- Job: an open vessel inside a disinfectant tank, in which an ultrasonic atomizer makes fog under a constant depth of liquid.
- Datum: tank axis, lower ends of three M4 standoffs at radius 90, at bearings 0, 120 and 240 degrees.
- Atomizer: 99 mm across, 27 high, 620 g, level and central; two M4 threads in its base, 60 mm apart. Liquid over its top: 40 to 48 mm.
- A pump feeds 2 L/min from below through a G1/4 pipe at radius 65, bearing 135. An emptying valve, G1/4, hangs at radius 65, bearing 170. Surplus liquid falls back into the tank.
- An air baffle of radius 64 ends 11 mm above the datum.
- It must lift out through a 262 mm neck.
- Always wet; about 20 N in all.
- 1,500 a year.

The depth has to look after itself, so the cup is kept overflowing and a notch in its rim sets the level. The notch's sill is 10 mm under the rim. With a 2.5 mm floor and the 27 mm atomizer, an 80 mm cup then holds 40.5 mm over it. The notch is 40 mm wide, and 2 L/min runs about 6 mm deep through it, so the depth stays under 47 mm and the rim is not flooded.

It is moulded in PP, which bears disinfectant. Walls are 2.5 mm with 1 degree of draft. A radius of 80 leaves room for both ports beside the atomizer and keeps the rim outside the baffle. A low ring of 102 mm bore centres the atomizer.

Three ears in the rim's plane take the standoffs. The ports are cored bosses, 10 mm long, drilled and tapped afterwards, which spares the mould unscrewing cores.

The model, in build123d:

```python
"""Cup. The tank's axis is z, and z = 0 is the underside of the floor; the standoffs end at the rim, z = 80. Bearings count from -y toward +x."""

import math
from build123d import *

WALL = 3
DRAFT = 0.6
DRAIN_THREAD = 13.2
CUP_R = 80
CUP_H = 80
CUP_WALL = 2.5
WEIR = 10
CUP_EAR_R, CUP_BEARINGS, CUP_PORT_R, PORT_L = 90, (0, 120, 240), 65, 10
PUMP_BEARING = 135
VALVE_BEARING = 170
WEIR_BEARING = 330
ATOMIZER_POCKET = 102
ATOMIZER_SCREW_X = 30
M4 = 4.5
UP = (0, 0, 1)
DOWN = (0, 0, -1)
ON_FLOOR = (Align.CENTER, Align.CENTER, Align.MIN)
CUT = Mode.SUBTRACT


def tan(degrees):
    return math.tan(math.radians(degrees))


def polar(r, bearing, z=0):
    return Vector(r * math.sin(math.radians(bearing)), -r * math.cos(math.radians(bearing)), z)


def pattern(pitch, middle=(0, 0)):
    """The corners of a rectangle of holes; two holes if one side is 0."""
    return sorted({(middle[0] + i * pitch[0] / 2, middle[1] + k * pitch[1] / 2) for i in (-1, 1) for k in (-1, 1)})


def elevation(y):
    """The upright plane at y, with x to the right and z up; its normal points to -y."""
    return Plane.XZ.offset(-y)


def outline(plane, *corners):
    """A closed outline; a corner with a third number is rounded to that radius."""
    with BuildSketch(plane) as sketch:
        Polygon(*[corner[:2] for corner in corners], align=None)
        for u, v, radius in (corner for corner in corners if len(corner) == 3):
            fillet(sketch.vertices().sort_by_distance((u, v, 0))[0], radius)
    return sketch.sketch


def both_sides(*corners):
    """The right half of an outline, with its mirror image."""
    return [*corners, *[(-corner[0], *corner[1:]) for corner in reversed(corners) if corner[0]]]


def turned(*corners):
    """The solid that an outline of (r, z) sweeps about z."""
    with BuildPart() as part:
        revolve(outline(Plane.XZ, *corners), Axis.Z)
    return part.part


def vessel(corners, inset):
    """A full solid about z whose skin lies inset under the outline of (r, z)."""
    with BuildPart() as part:
        with BuildSketch(Plane.XZ):
            add(outline(Plane.XY, *both_sides(*corners)))
            if inset:
                offset(amount=-inset, kind=Kind.INTERSECTION)
            split(bisect_by=Plane.YZ)
        revolve(axis=Axis.Z)
    return part.part


def peg(d, length, point, way=UP, draft=0):
    """A round boss or hole from a point along a direction, narrowing by its draft."""
    with BuildPart(Plane(point, z_dir=way)) as part:
        if draft:
            Cone(d / 2, d / 2 - length * tan(draft), length, align=ON_FLOOR)
        else:
            Cylinder(d / 2, length, align=ON_FLOOR)
    return part.part


def holes(d, points):
    """A sketch of round holes."""
    with BuildSketch() as sketch:
        with Locations(*[tuple(point)[:2] for point in points]):
            Circle(d / 2)
    return sketch.sketch


CUP_PORTS = [polar(CUP_PORT_R, bearing) for bearing in (PUMP_BEARING, VALVE_BEARING)]


def cup_body(inset=0):
    return vessel([(CUP_R - CUP_H * tan(1), 0, 4), (CUP_R + 20 * tan(1), CUP_H + 20)], inset)


def weir():
    with BuildPart() as notch:
        extrude(outline(elevation(-CUP_R - 3), *both_sides((20, CUP_H - WEIR), (23, CUP_H + 1))), -12)
    return notch.part.rotate(Axis.Z, WEIR_BEARING)


def cup_cores():
    return [peg(11.4, PORT_L + CUP_WALL, port + Vector(0, 0, CUP_WALL), DOWN, DRAFT) for port in CUP_PORTS]


def moulded_cup():
    pocket = ATOMIZER_POCKET / 2
    with BuildPart() as cup:
        add(cup_body())
        with BuildSketch(Plane.XY.offset(CUP_H)):
            with Locations(*[Rot(Z=bearing) * Pos(Y=-CUP_EAR_R + 6) for bearing in CUP_BEARINGS]):
                SlotCenterToCenter(12, 16, rotation=90)
            add(holes(M4, [polar(CUP_EAR_R, bearing) for bearing in CUP_BEARINGS]), mode=CUT)
        extrude(amount=-WALL)
        add(cup_body(CUP_WALL), mode=CUT)
        split(bisect_by=Plane.XY.offset(CUP_H), keep=Keep.BOTTOM)
        add(weir(), mode=CUT)
        add(turned((pocket, CUP_WALL), (pocket + 1.8, CUP_WALL), (pocket + 1.6, CUP_WALL + 7), (pocket + 0.2, CUP_WALL + 7)))
        for port in CUP_PORTS:
            add(peg(18, PORT_L, port, DOWN, DRAFT))
        add(cup_cores(), mode=CUT)
        extrude(holes(M4, pattern((2 * ATOMIZER_SCREW_X, 0))), CUP_WALL, mode=CUT)
    return cup.part


with BuildPart() as cup:
    add(moulded_cup())
    with Locations(*CUP_PORTS):  # tapped G1/4
        Hole(DRAIN_THREAD / 2, PORT_L)

result = cup.part
```
